In a camera drone's nose, one part carries camera, fan and video board so that they can be wired on the bench. Datum (mm): aircraft's centre on the ground; nose −y, z up.
- Make 30,000 a year.
- Housing: inner radius 18.5 about (0,−80), roof z 46.8. Its screw bosses, 3.4 across, end at z 40.8 at (±14.5,−79.5).
- Bottom cover: 1.7 screws from below at (±14.4,−85.5), seat z 11.
- Camera bracket, about 10 g: 1.7 screws from below at (±9.5,−76) and (0,−94.3), seat z 28.8.
- Fan 20 x 20 x 6, holes 16 apart, centre y −81.8, blowing up; 1.4 x 10 screws.
- Video board, upright: front face y −69.5, top z 43.5, screws at x ±12.8, z 33.6.
- Air may rise only through the fan, then flows over the board's top.
- Aerial film 22 x 7, upright near the roof; a small lamp; their leads pass to the board's front.
- Air reaches 50 °C.

The air path sets the form: a flat deck, 1.2 mm thick at z 33, fills the nose to about 0.3 mm from the housing and has an 18 mm hole under the fan. Everything else stands on it or hangs from it, so one moulding does the work of several brackets.

I choose PC-ABS because it is tougher than plain ABS, and the two legs for the bottom cover's screws are 22 mm long and only 3.8 mm across at the tip. They are cored from above to keep their walls even.

Two wells fit over the housing's bosses with sockets 1 mm deep, which place the frame before its screws go in. The aerial's wall and two posts reach the roof and stop the frame from tipping. The fan takes two screws in front and sits on two pegs at the rear, where the camera bracket's bosses leave no room for screws. A small notch at the deck's rear corner lets the leads through. The video board's two pilots run fore and aft, so they need the tool's only slide.

The model, in CadQuery:

```python
"""Nose frame."""

import math
import cadquery as cq

BOTH = (1, -1)
WALL = 1.2  # shells and covers
DRAFT = 0.6  # degrees, on long faces
FAN_SCREW = (1.4, 10)
PILOT, PILOT_DEPTH, HOLE, BOSS_D = 1.25, 6, 2, 3.8  # for the 1.7 screws
SMALL_PILOT, SMALL_HOLE, SMALL_BOSS_D = 1.05, 1.6, 3.2  # for the 1.4 screws
SPINE_HALF = 80
SPINE_TOP = 48
ROOF_Z = SPINE_TOP - WALL
NOSE_SCREWS = [(s * 14.4, -85.5) for s in BOTH]  # of the belly
BELLY_POST_Z = 11
WELL_D = 5.5
WELL_BORE = 3.5
ROOF_BOSS_D, ROOF_BOSS_Z = 3.4, ROOF_Z - PILOT_DEPTH  # short and cored to the roof, which stays free of sinks
BRIDGE_Z = 26.4
GROMMETS = ((9.5, -76), (-9.5, -76), (0, -94.3))
GROMMET_FLANGE = 1.2
FRAME_Z, FRAME_R, FRAME_SCREWS, FRAME_SOCKET = 33, 18.25, ((14.5, -79.5), (-14.5, -79.5)), 1
FRAME_TOP, FRAME_WAY, FRAME_WALL_Y, FRAME_GATE_X = FRAME_Z + WALL, (3, 3.5), -93.3, 17.8
FAN_H = 6
FAN_Y = -81.8
FAN_BORE = 19
FAN_HOLE_SPAN = 16
BOARD_T = 1
VIDEO_Y = -68.5
CHIP_Z = 33.6
SPREADER_HOLES = 12.8
AERIAL = (22, 7, 0.3)


def lean(height, angle=DRAFT):
    return abs(height) * math.tan(math.radians(angle))


def pad(at, width, depth, root, tip):
    """A block that has these sizes at its root and narrows toward its tip."""
    d = 2 * lean(tip - root)
    return (
        cq.Workplane("XY", origin=(*at, root))
        .rect(width, depth)
        .workplane(offset=tip - root)
        .rect(width - d, depth - d)
        .loft(ruled=True)
    )


def pegs(places, d, root, tip, draft=DRAFT, plane="XY"):
    """Round bosses or holes that are d across at their tip and widen toward their root."""
    peg = (
        cq.Workplane("XY", origin=(0, 0, root))
        .circle(d / 2 + lean(tip - root, draft))
        .workplane(offset=tip - root)
        .circle(d / 2)
        .loft(ruled=True)
        .val()
    )
    return cq.Workplane(plane).pushPoints(places).eachpoint(lambda loc: peg.moved(loc), True)


ALONG_Y = "ZX"  # sizes are (z, x), depth is y
GROMMET_TOP = BRIDGE_Z + WALL + GROMMET_FLANGE
VIDEO_FACE_Y = VIDEO_Y - BOARD_T
FRAME_BACK_Y = VIDEO_FACE_Y - 0.2  # only the two bosses touch the board
FAN_HOLES = [(side * FAN_HOLE_SPAN / 2, FAN_Y + end * FAN_HOLE_SPAN / 2) for end in (-1, 1) for side in BOTH]
FAN_SCREWS, FAN_PEGS = FAN_HOLES[:2], FAN_HOLES[2:]


def make_nose_frame():
    """Carries camera, video board, fan, lamp and aerial, which are plugged up on the bench. Its deck makes the fan's air pass over the board's top."""
    half, back = ROOF_BOSS_D / 2, VIDEO_FACE_Y - PILOT_DEPTH - 0.5
    way_x, way_y = -FRAME_R + FRAME_WAY[0], VIDEO_FACE_Y - FRAME_WAY[1]
    gate_y = -SPINE_HALF - math.sqrt(FRAME_R**2 - FRAME_GATE_X**2)
    frame = (
        cq.Workplane("XY", origin=(0, 0, FRAME_Z))
        .moveTo(way_x, FRAME_BACK_Y)
        .lineTo(FRAME_GATE_X, FRAME_BACK_Y)
        .lineTo(FRAME_GATE_X, gate_y)  # a flat, which keeps the gate's stub off the shell
        .threePointArc((0, -SPINE_HALF - FRAME_R), (-FRAME_R, -SPINE_HALF))
        .lineTo(-FRAME_R, way_y)
        .lineTo(way_x, way_y)  # for the leads of fan and lamp
        .close()
        .moveTo(0, FAN_Y)
        .circle(FAN_BORE / 2 - 0.5)
        .extrude(WALL)
    )

    # the aerial's wall and two posts rest on the roof; two wells are screwed to it
    wall_t = WALL + 0.2
    frame = frame.union(pad((0, FRAME_WALL_Y + wall_t / 2), AERIAL[0] + 0.4, wall_t, FRAME_TOP, ROOF_Z))
    frame = frame.union(
        cq.Workplane("XY", origin=(0, back, CHIP_Z))
        .pushPoints([(side * SPREADER_HOLES, 0) for side in BOTH])
        .box(2 * half, VIDEO_FACE_Y - back, 2 * half, centered=(True, False, True))
    )
    for side in BOTH:
        frame = frame.union(pad((side * SPREADER_HOLES, back + 1.25), 1.4, 2.5, CHIP_Z + half, ROOF_Z))
    board_holes = [(CHIP_Z, side * SPREADER_HOLES) for side in BOTH]
    frame = frame.cut(pegs(board_holes, PILOT, VIDEO_FACE_Y, VIDEO_FACE_Y - PILOT_DEPTH + 0.5, plane=ALONG_Y))
    frame = (
        frame.union(pegs(FRAME_SCREWS, WELL_D, FRAME_TOP, ROOF_BOSS_Z + FRAME_SOCKET))
        .cut(pegs(FRAME_SCREWS, ROOF_BOSS_D + 0.1, ROOF_BOSS_Z + FRAME_SOCKET, ROOF_BOSS_Z, 12))
        .cut(pegs(FRAME_SCREWS, HOLE, ROOF_BOSS_Z - WALL, ROOF_BOSS_Z, 0))
        .cut(pegs(FRAME_SCREWS, WELL_BORE, FRAME_Z, ROOF_BOSS_Z - WALL))
    )

    # legs for the belly, and bosses for camera bracket and fan
    frame = (
        frame.union(pegs(NOSE_SCREWS, BOSS_D, FRAME_Z, BELLY_POST_Z))
        .cut(pegs(NOSE_SCREWS, PILOT, BELLY_POST_Z, BELLY_POST_Z + PILOT_DEPTH))
        .cut(pegs(NOSE_SCREWS, BOSS_D - 2, FRAME_TOP, BELLY_POST_Z + PILOT_DEPTH + 1))
    )
    for places, d, pilot, tip in (
        (GROMMETS, BOSS_D, PILOT, GROMMET_TOP),
        (FAN_SCREWS, SMALL_BOSS_D, SMALL_PILOT, FRAME_TOP + FAN_H - FAN_SCREW[1] - 0.3),
    ):
        frame = frame.union(pegs(places, d, FRAME_Z, tip)).cut(pegs(places, pilot, tip, FRAME_TOP))
    return frame.union(pegs(FAN_PEGS, SMALL_HOLE - 0.2, FRAME_TOP, FRAME_TOP + 1.5))


result = make_nose_frame()
```
